Between a cart wheel and its outboard bearing there is a gap on the shaft. Your ring fills it and gives a rubber seal something to run on.

From the wheel hub's outer face:
- The bearing's inner ring begins at 26. It must end up square and firm against your part.
- The shaft under the ring is ground to 90.02.
- A rotary seal for a 110 shaft runs on the outside. It drags, and your ring must never slip on the shaft and let it wear there.

The shaft turns at up to 18 rpm, both ways, in grease with workshop dust outside. No key: there is no room for a slot under the seal. 400 a year.

The ring may not slip, and a key is ruled out, so it grips by shrinkage. The bore is 89.97, which is 0.05 under the shaft. To drop over it with 0.05 to spare, the ring needs 0.1/(90 x 0.000012), or about 93 K of heat, easily done on a plate or in an oven.

It is turned from hollow C45 bar, 110 outside and 26 long. Both round surfaces are ground: the bore because the grip depends on hundredths, the outside because the seal's lip runs there.

Plain C45 is too soft for that lip: workshop dust caught under it would wear a groove into the ring. So the outside is induction hardened to at least 55 HRC before either surface is ground, since the heat can shift the bore by hundredths too. The outside is then plunge-ground, as a spiral left by the wheel's feed would pump grease out in one direction of travel.

A 1 mm chamfer on all four edges leads the ring onto the shaft and the seal onto the ring. The ring is symmetrical, so it cannot go on the wrong way round.

The model, in FreeCAD:

```python
"""Spacer."""

import FreeCAD as App
import Part
from FreeCAD import Vector

WHEEL_W = 100
LEAD_IN = 1
BEARING_BORE = 90
BEARING_W = 40
BEARING_U = 96
JOURNAL_D = BEARING_BORE + 0.02  # m6
BEARING_IN = BEARING_U - BEARING_W / 2
COLLAR_D = 110  # the seal runs here: induction hardened to at least 55 HRC, then plunge-ground
SPACER_BORE = JOURNAL_D - 0.05  # shrunk on, so that the seal can't stall it
SPACER_L = BEARING_IN - WHEEL_W / 2

part = Part.makeCylinder(COLLAR_D / 2, SPACER_L)
part = part.cut(Part.makeCylinder(SPACER_BORE / 2, SPACER_L + 2, Vector(0, 0, -1)))
part = part.makeChamfer(LEAD_IN, [e for e in part.Edges if isinstance(e.Curve, Part.Circle)])

result = part
Part.show(result)
```
